A robot's tool flange cannot reach the screw holes of the reducer that turns it. An adapter goes between them. Datum: the reducer's output face, z = 0.

- Output: 44 mm diameter, six M5 tapped holes 8 mm deep on a 27 mm circle from 0°, standing 2 mm proud of a fixed housing.
- Tool flange: 66 mm diameter, seats at z = 6.5. It has a spigot of 49.96 mm, 2 mm long, and six M3 screws on a 58 mm circle from 0°.
- A hollow 38 mm wide in the flange gives room up to z = 7.
- One 4 mm dowel at radius 16.5 mm, 90°, joins all three parts.
- A 4 mm key at 30° on the outside marks zero.
- Peak torque 33 N m, bending 34 N m.
- Coolant and weld spatter; no paint on the seats.
- 400 a year.

The two screw circles, 27 and 58 mm, decide the shape: a disc that is first screwed to the reducer and then carries the flange. Its seats must stay bare in coolant, so I turn it from 303 stainless, which machines well, and then drill, ream and tap it.

The web is 4 mm thick. Button heads of M5 stand 2.75 mm high on it and end at 6.75 mm, just inside the flange's hollow. Around them a 50 mm recess, 2.5 mm deep, centres the flange's spigot.

Underneath, a lip 1.5 mm deep centres the hub on the 44 mm output and stays 0.5 mm clear of the fixed housing. It also lengthens the M3 threads to 8 mm.

At 3 kN a screw, the outer joint holds 6 × 3,000 × 0.15 × 0.029 = 78 N m by friction, against 33 N m. The reamed 4 mm hole sets the angle. The zero notch is cut at 30°, midway between two threads.

CAD program (OpenSCAD, mm):

```openscad
// Flange hub.

$fn = 96;
eps = 0.01;

CLEAR_M5 = 5.5;

function polar(radius, angle) = [radius * cos(angle), radius * sin(angle)];

function ring(circle, count, start = 0) =
    [for (k = [0 : count - 1]) polar(circle / 2, start + k * 360 / count)];

// strain wave reducer, sealed flat unit 17
OUTPUT_D = 44;
OUTPUT_SCREWS = [27, 6];  // circle, count
DOWEL = [16.5, 90];       // radius, angle

NOTCH = 4;
NOTCH_DEPTH = 6;
J6_ZERO_ANGLE = 120;

FLANGE_DOWEL_D = 4;

// the hub stands on the reducer's own screw circle, and the flange covers its screws
HUB_D = 66;
HUB_SKIRT = 1.5;
HUB_WEB = 4;
HUB_HEIGHT = 6.5;
HUB_RECESS = 50;

HUB_TAP_CIRCLE = 58;
HUB_TAP_COUNT = 6;
HUB_TAP_D = 3;

HUB_NOTCH_START = polar(HUB_D / 2 + 6, J6_ZERO_ANGLE - 90);
HUB_NOTCH_END = polar(HUB_D / 2 - 2, J6_ZERO_ANGLE - 90);

// radius, z; a third number is a chamfer on that corner
HUB_PROFILE = [
    [0, 0],
    [OUTPUT_D / 2, 0],
    [OUTPUT_D / 2, -HUB_SKIRT, 0.3],
    [HUB_D / 2, -HUB_SKIRT, 0.5],
    [HUB_D / 2, HUB_HEIGHT, 0.3],
    [HUB_RECESS / 2, HUB_HEIGHT, 0.3],
    [HUB_RECESS / 2, HUB_WEB],
    [0, HUB_WEB]
];

function xy(p) = [p[0], p[1]];
function toward(a, b, distance) = a + (b - a) * distance / norm(b - a);

// The half section (radius, z) of a round piece, revolved about Z.
module turned(profile) {
    n = len(profile);
    rotate_extrude()
        polygon([
            for (i = [0 : n - 1])
                let (corner = profile[i], here = xy(corner))
                    each len(corner) > 2
                        ? [for (j = [i + n - 1, i + 1])
                              toward(here, xy(profile[j % n]), corner[2])]
                        : [here]
        ]);
}

// Through holes that go down from a plane at z = top.
module drill(top, points, d, depth) {
    for (p = points)
        translate([p[0], p[1], top - depth - eps])
            cylinder(d = d, h = depth + 2 * eps);
}

// A slot in the top face, from a point in the air to the middle of its round end.
module notch(start, end) {
    translate([0, 0, HUB_HEIGHT - NOTCH_DEPTH])
        linear_extrude(NOTCH_DEPTH + eps)
            hull()
                for (p = [start, end])
                    translate(p) circle(d = NOTCH);
}

difference() {
    turned(HUB_PROFILE);
    drill(HUB_WEB, ring(OUTPUT_SCREWS[0], OUTPUT_SCREWS[1]), CLEAR_M5, HUB_WEB);
    // one dowel clocks the reducer, the hub and the flange
    drill(HUB_WEB, [polar(DOWEL[0], DOWEL[1])], FLANGE_DOWEL_D, HUB_WEB);
    drill(HUB_HEIGHT, ring(HUB_TAP_CIRCLE, HUB_TAP_COUNT), HUB_TAP_D, HUB_HEIGHT + HUB_SKIRT);
    notch(HUB_NOTCH_START, HUB_NOTCH_END);
}
```
